Three joints in a hoist's lowering and release linkage each need a pin, which makes 9,000 a year. At each joint two 4.76 mm links lie with their inner faces 7.7 mm either side of the middle, with a lever between them up to 14 mm thick; all have 10 mm holes, or slots 10.1 mm wide, and must swing freely. Someone forcing the lowering lever with 500 N on its long handle puts about 10 kN on the worst joint, half in each link, and the casing leaves 24 mm on each side of the middle; a fitter must be able to insert the pin from one side and take it out again for repair.

The pin needs a stop at each end, one of them removable. A 14 mm head takes one side, and an 8 mm E-clip in a groove takes the other, so it goes in from one side without a press.

The shank is 9.84 mm, for a free fit in 10 mm holes. In double shear, 10 kN over 2 × 76 mm² is about 66 MPa. Wear and bearing pressure matter more, so it is 42CrMo4 at 45 HRC, phosphated.

Between head and groove there are 25.1 mm for a stack 24.9 mm wide, which leaves 0.2 mm for the links to swing. Both ends stay within about 16 mm of the middle, well clear of the casing.

At this number the head is cold formed from wire and the groove rolled, so little metal is cut away.

The model, in CadQuery:

```python
"""Link pin."""

import cadquery as cq

PLATE = 4.76
PLAY, PIN_PLAY, CLIP_PLAY = 0.2, 0.16, 0.05  # between plates, on the diameter of pins, in a clip's groove
JAW_PIN = 14
LINK_PIN = 10
CLIPS = {JAW_PIN: (12, 23, 1.3), LINK_PIN: (8, 16, 1)}  # DIN 6799: groove, outside, thickness
LINK_IN = 7.7


def grooved_end(hole, at):
    """Profile of a pin's end, from the E-clip's groove at z = at."""
    groove, _, clip = CLIPS[hole]
    r, past, end = (hole - PIN_PLAY) / 2, at + clip + CLIP_PLAY, at + clip + 2.6
    return [(r, at), (groove / 2, at), (groove / 2, past), (r, past), (r, end - 0.5), (r - 0.5, end), (0, end)]


def pin_profile(hole, half):
    """Through a stack from -half to half; the head is at -z."""
    head, grip = hole / 2 + 2, half + PLAY / 2
    return [(0, -grip - 3.5), (head - 0.7, -grip - 3.5), (head, -grip - 2.8), (head, -grip), ((hole - PIN_PLAY) / 2, -grip), *grooved_end(hole, grip)]


profile = pin_profile(LINK_PIN, LINK_IN + PLATE)

result = cq.Workplane("XZ").polyline(profile).close().revolve(360, (0, 0, 0), (0, 1, 0))
```
